We need the outer cover of a countertop pizza oven, 20,000 a year. Heights are from the worktop and y from the oven's middle, positive toward the door. It stands on a plastic base whose top, at 80 mm, is 520 mm wide with straight sides, rear corners of 177 mm radius and a rear arc of 580 mm radius that reaches y = −300; a 4 mm high locating lip runs 1.4 mm inside that outline. Six brackets at a height of 85 mm hold it from inside, and the one at (−251, −85) has a 6.3 × 0.8 mm push-on tab for the lead that earths the cover. In front it ends at y = 165 over the 8 mm lip of a rim that will follow its section. It has to clear rubber bumpers whose tops are at 258.6 mm, at (±100, −122) and (±124, 90), and stay under 320 mm. Cooling air flows beneath it, a drink spilled on top must not get in, and it is the surface that buyers see first.

A spill must not get in, so the cover has no openings and no seams: one sheet, open only below and in front. At 20,000 a year a drawing die pays, and 0.6 mm DC01 is the plainest of the drawing steels. The depth is nearly 200 mm, taken in two draws; a trial must show whether that needs the softer DC04.

The plan follows the base. Shoulders of 58 mm join walls and crown, so the sheet flows round them without a sharp edge. The crown is arched across and rises from 263 mm at the rear to 279 mm in front. That leaves 1.2 to 1.5 mm over the centres of the bumpers, which catch the skin when someone leans on it. The lower edge stops 0.5 mm above the base, so the two never grind together. A groove 18 mm wide and 1.2 mm deep is restruck along the crown. The brackets are spot-welded inside before powder coating, so no screw shows and the coat covers the weld marks. The earth tab must be masked for the coating and stay bare metal, or the coat would insulate the cover from its earth lead.

CAD program (CadQuery, mm):

```python
"""Hood."""

import math
import cadquery as cq

HALF_W = 260
HEIGHT = 280
REAR_Y = -300
SEAM_Z = 80
HOOD_T, HOOD_FRONT, SEAM_GAP = 0.6, 165, 0.5
REAR_R, CORNER_R, SHOULDER_R = 580, 177, 58
CROWN_REAR_Z, CROWN_REAR_R, CROWN_FRONT_R = 263, 670, 465
GROOVE_W, GROOVE_FLOOR, GROOVE_DEEP, GROOVE_END = 18, 10, 1.2, 152
RIM_FRONT = 192


def level(z):
    """The level plane at z, with x and y as its sketch axes."""
    return cq.Workplane("XY", origin=(0, 0, z))


def across(y):
    """The upright plane at y, with x and z as its sketch axes."""
    return cq.Workplane("XZ", origin=(0, y, 0))


def plan(z, inset, front):
    """The outline from above: a long arc across the rear, two corner arcs and straight sides."""
    turn = math.asin((HALF_W - CORNER_R) / (REAR_R - CORNER_R))
    side = (HALF_W - inset, REAR_Y + REAR_R - (REAR_R - CORNER_R) * math.cos(turn))
    x, y = (REAR_R - inset) * math.sin(turn), REAR_Y + REAR_R - (REAR_R - inset) * math.cos(turn)
    # middle of the corner arc
    half_turn = (math.pi / 2 - turn) / 2
    mid_x = HALF_W - CORNER_R + (CORNER_R - inset) * math.cos(half_turn)
    mid_y = side[1] - (CORNER_R - inset) * math.sin(half_turn)
    return (
        level(z)
        .moveTo(-x, y)
        .threePointArc((0, REAR_Y + inset), (x, y))
        .threePointArc((mid_x, mid_y), side)
        .lineTo(side[0], front)
        .lineTo(-side[0], front)
        .lineTo(-side[0], side[1])
        .threePointArc((-mid_x, mid_y), (-x, y))
        .close()
    )


def crown_z(y):
    return CROWN_REAR_Z + (HEIGHT - CROWN_REAR_Z) * (y - REAR_Y) / (RIM_FRONT - REAR_Y)


def crown_r(y):
    share = (y - REAR_Y) / (RIM_FRONT - REAR_Y)
    return 1 / ((1 - share) / CROWN_REAR_R + share / CROWN_FRONT_R)


def vault(y, inset):
    """All that lies under the crown's arc at y."""
    x, r = HALF_W + 10, crown_r(y) - inset
    z = crown_z(y) - inset - r + math.sqrt(r * r - x * x)
    return (
        across(y)
        .moveTo(-x, z)
        .threePointArc((0, crown_z(y) - inset), (x, z))
        .lineTo(x, 0)
        .lineTo(-x, 0)
        .close()
        .val()
    )


def groove(y, inset):
    """The groove's section at y: a flat floor, and two flanks that run out above the crown."""
    floor, half = crown_z(y) - GROOVE_DEEP - inset, GROOVE_FLOOR / 2 + inset / 7
    wide, top = half + GROOVE_W - GROOVE_FLOOR, floor + 2 * GROOVE_DEEP
    points = [(-half, floor), (half, floor), (wide, top), (-wide, top)]
    return cq.Wire.makePolygon([cq.Vector(x, y, z) for x, z in points], close=True)


def hood_form(inset, foot, front):
    """The hood as a solid, inset from its skin."""
    flank = (GROOVE_W - GROOVE_FLOOR) / 2
    end = (0, GROOVE_END - flank + inset / 7, crown_z(GROOVE_END - flank) - GROOVE_DEEP - inset)
    above_ramp = (
        cq.Workplane(cq.Plane(end, (1, 0, 0), (0, -GROOVE_DEEP, flank)))
        .rect(1200, 1200)
        .extrude(400)
    )
    trough = cq.Workplane(
        obj=cq.Solid.makeLoft([groove(y, inset) for y in (REAR_Y, GROOVE_END + 2 * flank)], True)
    ).intersect(above_ramp)

    under_crown = cq.Solid.makeLoft([vault(y, inset) for y in (REAR_Y - 5, RIM_FRONT + 5)], True)
    beyond_front = across(front).rect(3 * HALF_W, 3 * HEIGHT).extrude(-100)
    return (
        plan(foot, inset, RIM_FRONT)
        .extrude(HEIGHT)
        .intersect(cq.Workplane(obj=under_crown))
        .faces(">Z")
        .edges("not >Y")
        .fillet(SHOULDER_R - inset)
        .cut(trough)
        .cut(beyond_front)
    )


result = hood_form(0, SEAM_Z + SEAM_GAP, HOOD_FRONT).cut(
    hood_form(HOOD_T, SEAM_Z - 1, HOOD_FRONT + 1)
)
```
